Turned 80° by a lever, this shaft (1,000 a year) opens and frees the sprung jaw of a spectrophotometer's cell clamp, where samples and 70% ethanol may spill. From the clamp's centre plane, it runs in 6.1 mm notches of two walls, each 8.2 to 14.6 mm out, and on the left, seen from the cell, carries the lever's 6 mm bore from 17.5 to 21.9 mm, with a 2 mm cross pin at 19.7 mm; a 50 N shove, up to 14 mm outside the wall and 41.5 mm from the axis, is stopped by the lever's lug, 8 mm from the axis and 0.5 mm inside the wall's face. The jaw's hook, 16 mm wide, lies beyond the shaft from the cell: lever up, it is held 3.5 mm from the axis; lever down, it comes in to 1.7 mm, and the pin then lies 47° from the horizontal, rising toward the cell.

The shaft must hold the hook at 3.5 mm and then let go of it completely. I turn it from 303 stainless, since spills reach it, and mill one flat. The middle is a 7 mm round, whose radius is the 3.5 mm asked. The flat lies 1.25 mm from the axis, so with the lever down the hook is 1.72 - 1.25 = 0.47 mm free and only the jaw's spring presses the cell. The flat's edges are 69° from its middle; after 80° the hook, itself tilted 3.3°, rests about 8° onto the round, where the spring cannot turn the shaft back. The round is 16.2 mm long and sits between the walls with 0.2 mm of end play. The journals are 5.97 mm thick. A shove bends the shaft most at the lever's inner face, with 50 x 11 + 259 x 3.4 = 1430 N mm, or 1430 / 21 mm³ = 68 MPa, far below yield.

The part in build123d (millimetres):

```python
"""Cam shaft. Its flat faces +X; the lever sits on the -Z end."""

from build123d import *

body_half = 14.6
shaft_d = 6
cam_d, cam_flat, cam_half, flat_half, journal_d = 7, 1.25, 8.1, 8.3, shaft_d - 0.03
lever_y = 17.5
lever_w = 4.4
lever_droop, lever_swing = 8, 80
cross_d = 2
cross_z = -lever_w / 2
cross_angle = 45


def rectangle(x0, x1, y0, y1, r=0):
    with BuildSketch() as s:
        with Locations(((x0 + x1) / 2, (y0 + y1) / 2)):
            RectangleRounded(x1 - x0, y1 - y0, r) if r else Rectangle(x1 - x0, y1 - y0)
    return s.sketch


def outline(*corners):
    """A polygon through (x, y) or (x, y, radius)."""
    with BuildSketch() as s:
        Polygon(*[c[:2] for c in corners], align=None)
        for x, y, r in (c for c in corners if c[2:] and c[2]):
            fillet(s.vertices().sort_by_distance((x, y, 0))[0], r)
    return s.sketch


def rod(plane, places, d, length, taper=0):
    with BuildPart() as p:
        with BuildSketch(plane):
            with Locations(*places):
                Circle(d / 2)
        extrude(amount=length, taper=taper)
    return p.part


def turned(*profile):
    with BuildPart() as p:
        with BuildSketch(Plane.XZ):
            add(outline(*profile))
        revolve(axis=Axis.Z)
    return p.part


def cross_hole():
    """Where the spring pin enters the cam shaft."""
    way = Vector(1, 0, 0).rotate(Axis.Z, lever_droop + lever_swing + cross_angle)
    return Plane(way * journal_d / 2 + (0, 0, cross_z - lever_y), z_dir=-way)


r, cam, end = journal_d / 2, cam_half, -lever_y - lever_w
with BuildPart() as p:
    add(turned((0, end), (r - 0.4, end), (r, end + 0.4), (r, -cam), (cam_d / 2, -cam), (cam_d / 2, cam), (r, cam), (r, body_half - 0.9), (r - 0.4, body_half - 0.5), (0, body_half - 0.5)))
    with BuildSketch(Plane.XZ):
        add(rectangle(cam_flat, cam_d, -flat_half, flat_half))
    extrude(amount=cam_d, both=True, mode=Mode.SUBTRACT)
    add(rod(cross_hole().offset(-1), [(0, 0)], cross_d, journal_d + 2), mode=Mode.SUBTRACT)

result = p.part
```
